Please design the sheet for a servo motor's stator core; 2,000,000 a year make 20,000 stacks of 35 mm.

The stack is held by friction alone in an aluminium housing with a 36.00 bore, which reaches 100 °C. Inside turns a ten-pole rotor of 19.0, at up to 5000 rpm. Twelve coils each surround a tooth of their own: 84 turns, 0.3 over the enamel, in 0.15 liners. They must fill the slots so tightly that no winding needle could pass between finished coils. Each tooth carries about 0.11 mWb. Plastic end caps have a tongue 1.3 wide at the middle of every tooth, reaching in to radius 16.95 from the rim.

Peak torque is 0.96 N m. All measures are from the axis.

Ten poles at 5000 rpm make 417 Hz, so I take thin electrical steel, M270-35A at 0.35 mm, stamped in a progressive die.

With no lane for a needle, the teeth must open for winding. The yoke is lanced at each slot up to a small window, which leaves a strap of about 0.43 at the rim. Eleven straps act as hinges; an open notch at the twelfth place parts the ring. Opened flat, a strap bends 30° and strains by 6 to 8 %, which this steel can take once. The lance removes no metal, so the yoke closes again without a gap.

The teeth are 2.4 wide: 0.11 mWb over 2.4 x 35 mm is 1.3 T, below saturation. The bore of 19.6 leaves a running gap of 0.3. The outside is 36.07; about half of that 0.07 interference remains at 100 °C. A notch of 1.4 x 1.1 behind each tooth takes the caps' tongues and gives the winder a grip.

CAD program (FreeCAD, mm):

```python
"""Stator lamination. A chain of twelve teeth, stamped closed, with eleven hinges and one joint. The stack is opened out flat for winding, then rolled shut."""

import math
import FreeCAD as App
import Part
from FreeCAD import Vector

STATOR_SEAT_D = 36
SLOTS = 12
SHEET = 0.35
SHRINK_FIT = 0.07  # 0.04 of it is left at 100 C, and holds over 50 N m
STATOR_BORE = 19.6
TOOTH_W, SHOE_R, YOKE_R, SLOT_MOUTH, SLOT_R = 2.4, 10.8, 15.7, 1.4, 0.2
HINGE_R, HINGE_L, HINGE_W, LANCE_W = 17.3, 2, 0.6, 0.01  # the yoke is lanced at each slot, up to a window that leaves a strap at the rim: 7 % strain when opened out
TOOTH_NOTCH = (1.4, 1.1)


def polar(radius, angle):
    return Vector(radius * math.cos(math.radians(angle)), radius * math.sin(math.radians(angle)), 0)


def lean(height, angle):
    return height * math.tan(math.radians(angle))


def turned(shape, angle):
    return shape.rotated(Vector(0, 0, 0), Vector(0, 0, 1), angle)


def upright_edges(shape):
    return [e for e in shape.Edges if e.BoundBox.ZLength > SHEET / 2]


def slot_edge(x):
    """A point beside the tooth that lies along x, in the slot's middle."""
    return Vector(x, lean(x, 180 / SLOTS), 0)


def half_slot():
    flank = TOOTH_W / 2
    start = Vector(SHOE_R, flank, 0)
    outline = Part.makePolygon([start, Vector(YOKE_R, flank, 0), slot_edge(YOKE_R), slot_edge(SHOE_R), start])
    half = Part.Face(outline).extrude(Vector(0, 0, SHEET))
    return half.makeFillet(SLOT_R, [e for e in upright_edges(half) if e.CenterOfMass.y < TOOTH_W])


def slot_outline():
    """The slot between the teeth at 0 and 30 degrees, without its mouth."""
    half = half_slot()
    other = half.mirror(Vector(0, 0, 0), polar(1, 90 + 180 / SLOTS))
    return half.fuse(other).removeSplitter()


def along_slot(length, width):
    """A strip from the axis out along the middle of that slot."""
    strip = Part.makeBox(length, width, SHEET, Vector(0, -width / 2, 0))
    return turned(strip, 180 / SLOTS)


def slot_mouth():
    return along_slot(SHOE_R + TOOTH_W / 2, SLOT_MOUTH)


def cut_around(shape, tool, first=0):
    """Cuts the tool at each tooth pitch, from the given one on."""
    for i in range(first, SLOTS):
        shape = shape.cut(turned(tool, i * 360 / SLOTS))
    return shape


def toothed_ring(outside, bore):
    ring = Part.makeCylinder(outside / 2, SHEET).cut(Part.makeCylinder(bore / 2, SHEET))
    ring = turned(ring, 180 / SLOTS)  # puts the seams in a slot, clear of the tooth tips
    ring = cut_around(ring, slot_outline())
    return cut_around(ring, slot_mouth())


def tooth_notch():
    width, depth = TOOTH_NOTCH
    notch = Part.makeBox(depth + SHEET, width, SHEET, Vector(STATOR_SEAT_D / 2 - depth, -width / 2, 0))
    return notch.makeFillet(SHEET / 2, upright_edges(notch))


def round_slot(start, end, width):
    """A slot with round ends, centred on the two points."""
    along = (end - start).normalize()
    tip = along * (width / 2)
    side = Vector(-tip.y, tip.x, 0)
    outline = Part.Wire([
        Part.LineSegment(start - side, end - side).toShape(),
        Part.Arc(end - side, end + tip, end + side).toShape(),
        Part.LineSegment(end + side, start + side).toShape(),
        Part.Arc(start + side, start - tip, start - side).toShape(),
    ])
    return Part.Face(outline).extrude(Vector(0, 0, SHEET))


def hinge_window():
    reach = (HINGE_L - HINGE_W) / 2
    window = round_slot(Vector(HINGE_R, -reach, 0), Vector(HINGE_R, reach, 0), HINGE_W)
    return turned(window, 180 / SLOTS)


def joint_notch():
    """Stands in the place of the twelfth hinge, and parts the ring there."""
    return round_slot(polar(HINGE_R, 180 / SLOTS), polar(STATOR_SEAT_D - HINGE_R, 180 / SLOTS), HINGE_W)


lamination = toothed_ring(STATOR_SEAT_D + SHRINK_FIT, STATOR_BORE)
lamination = cut_around(lamination, tooth_notch())
lamination = cut_around(lamination, along_slot(HINGE_R, LANCE_W))
lamination = cut_around(lamination, hinge_window(), first=1)
lamination = lamination.cut(joint_notch())

result = lamination
Part.show(result)
```
